A wire feeder of up to 15 kg rides behind a welding robot's elbow and needs a support that doesn't sway; 400 robots a year take one each. From the elbow axis, x runs forward, y sideways and z up. The elbow offers a flat pad at x −76, facing rearward, with M8 threads at y −6 and 26, z −42 and 22. The feeder on its insulating plate needs a level seat at z 103, with M6 screws from below at x −195 and −110, y −10 and 52, each in an insulating bush of 8.7 mm. The feeder's motor sticks out at its rear, so its centre of mass lies near x −160, z 196. Fast moves load it with about 3 g in any direction, amid spatter.

The feeder's weight sits high above its fixing, so sway matters more than strength. An open angle would twist. This bracket is one 6 mm S355 blank, laser cut, bent three times and closed by a weld.

A side plate carries two flanges, one under the feeder and one on the elbow. From the second, a stay is bent back on the far side, 115 mm across from the side plate's outer face. It is welded under the top flange along 62 mm, which makes a closed frame.

At 3 g the feeder pulls with 440 N, 192 mm above the foot's middle: 84 N m. The two upright plates are 58 mm deep there and see 84,000 / 6,730 = 12.5 MPa. The foot's bending and the corners are worse, so the loaded inside corners have radii of 5 and 10 mm. They are to be tested with the weld.

A toe on the foot reaches the lower pair of threads. The eight fixing holes are 9 mm, for M8 screws and bushes alike. Powder coating finishes it.

The part in OpenSCAD (millimetres):

```openscad
/* Feeder bracket. A side plate with two flanges bent away from the viewer: one under the feeder, one on the elbow.
A stay is bent back from the second, and welded under the first from both sides, so that the bracket is a closed frame. */

$fn = 96;
EPS = 0.1;
LAP = 1;  // of each bend into the flat parts beside it

CLEARANCE_8 = 9;

BRACKET_X = -76;
BRACKET_HOLES = [for (y = [-6, 26], z = [-42, 22]) [y, z]];
FEEDER_LOW = 107;
FEEDER_NEAR = -45;
FEEDER_HOLES = [for (x = [-195, -110], y = [-10, 52]) [x, y]];
INSULATOR_T = 4;
BRACKET_TOP = FEEDER_LOW - INSULATOR_T;
BRACKET_T = 6;
BRACKET_BEND = 10;
BRACKET_WIDE = 70;
BRACKET_TOE = -70;
TOE_Y = [-18, 43];
EYE_D = 7;
BRACKET_REAR = -222;
BRACKET_NECK = -98;
BRACKET_ZS = [-25, 33];
BRACKET_KNEE = [[BRACKET_REAR, 70], [-124, BRACKET_ZS[0]]];
BRACKET_EYES = [[-180, 54], [-145, 24]];
STAY_REAR = -160;  // a stay on the far side holds the feeder against swaying, and ends short of the eyes
BRACKET_CORNER = 5;  // radii of the loaded inside corners
TOE_CORNER = 10;
ROOT_GAP = 0.3;  // of the stay's weld, which fills it: a 4 mm fillet inside and a flush run outside; the bead is left undrawn

outer = BRACKET_BEND + BRACKET_T;
top = BRACKET_TOP - outer;
front = BRACKET_X - outer;
inner = FEEDER_NEAR + outer;
far = BRACKET_WIDE - outer;
under = BRACKET_TOP - BRACKET_T;
low = BRACKET_ZS[0];
high = BRACKET_ZS[1];

// The points of a quarter arc.
function arc(centre, r, start, end) =
    let (n = $fn / 4)
    [for (i = [0:n]) let (a = start + (end - start) * i / n) centre + r * [cos(a), sin(a)]];

neck = concat(
    [[front, low], [front, high]],
    arc([BRACKET_NECK + BRACKET_CORNER, high + BRACKET_CORNER], BRACKET_CORNER, 270, 180)
);

// An outline (x, z), extruded to the near side from that y.
module side(y) {
    translate([0, y, 0]) rotate([90, 0, 0]) linear_extrude(BRACKET_T) children();
}

// A quarter bend about z, from +x to +y.
module bend(length) {
    linear_extrude(length) polygon(concat(
        [[outer, -LAP]],
        arc([0, 0], outer, 0, 90),
        [[-LAP, outer], [-LAP, BRACKET_BEND]],
        arc([0, 0], BRACKET_BEND, 90, 0),
        [[BRACKET_BEND, -LAP]]
    ));
}

module plate() {
    side(FEEDER_NEAR + BRACKET_T) difference() {
        polygon(concat([[BRACKET_REAR, top]], BRACKET_KNEE, neck, [[BRACKET_NECK, top]]));
        for (eye = BRACKET_EYES) translate(eye) circle(d = EYE_D);
    }
}

module stay() {
    side(BRACKET_WIDE) polygon(concat(
        [[STAY_REAR, under - ROOT_GAP], BRACKET_KNEE[1]],
        neck,
        [[BRACKET_NECK, under - ROOT_GAP]]
    ));
}

module foot() {
    translate([BRACKET_X - BRACKET_T, 0, 0]) rotate([90, 0, 90]) linear_extrude(BRACKET_T) polygon(concat(
        [[inner, high], [inner, low]],
        arc([TOE_Y[0] - TOE_CORNER, low - TOE_CORNER], TOE_CORNER, 90, 0),
        [[TOE_Y[0], BRACKET_TOE], [TOE_Y[1], BRACKET_TOE]],
        arc([TOE_Y[1] + TOE_CORNER, low - TOE_CORNER], TOE_CORNER, 180, 90),
        [[far, low], [far, high]]
    ));
}

difference() {
    union() {
        plate();
        stay();
        foot();
        translate([BRACKET_REAR, inner, top]) rotate([90, 0, 90]) mirror([1, 0, 0]) bend(BRACKET_NECK - BRACKET_REAR);
        translate([front, inner, low]) mirror([0, 1, 0]) bend(high - low);
        translate([front, far, low]) bend(high - low);
        translate([BRACKET_REAR, inner, under]) cube([BRACKET_NECK - BRACKET_REAR, BRACKET_WIDE - inner, BRACKET_T]);
    }
    for (p = FEEDER_HOLES)
        translate([p[0], p[1], under - EPS]) cylinder(h = BRACKET_T + 2 * EPS, d = CLEARANCE_8);
    for (p = BRACKET_HOLES)
        translate([BRACKET_X - BRACKET_T - EPS, p[0], p[1]]) rotate([0, 90, 0]) cylinder(h = BRACKET_T + 2 * EPS, d = CLEARANCE_8);
}
```
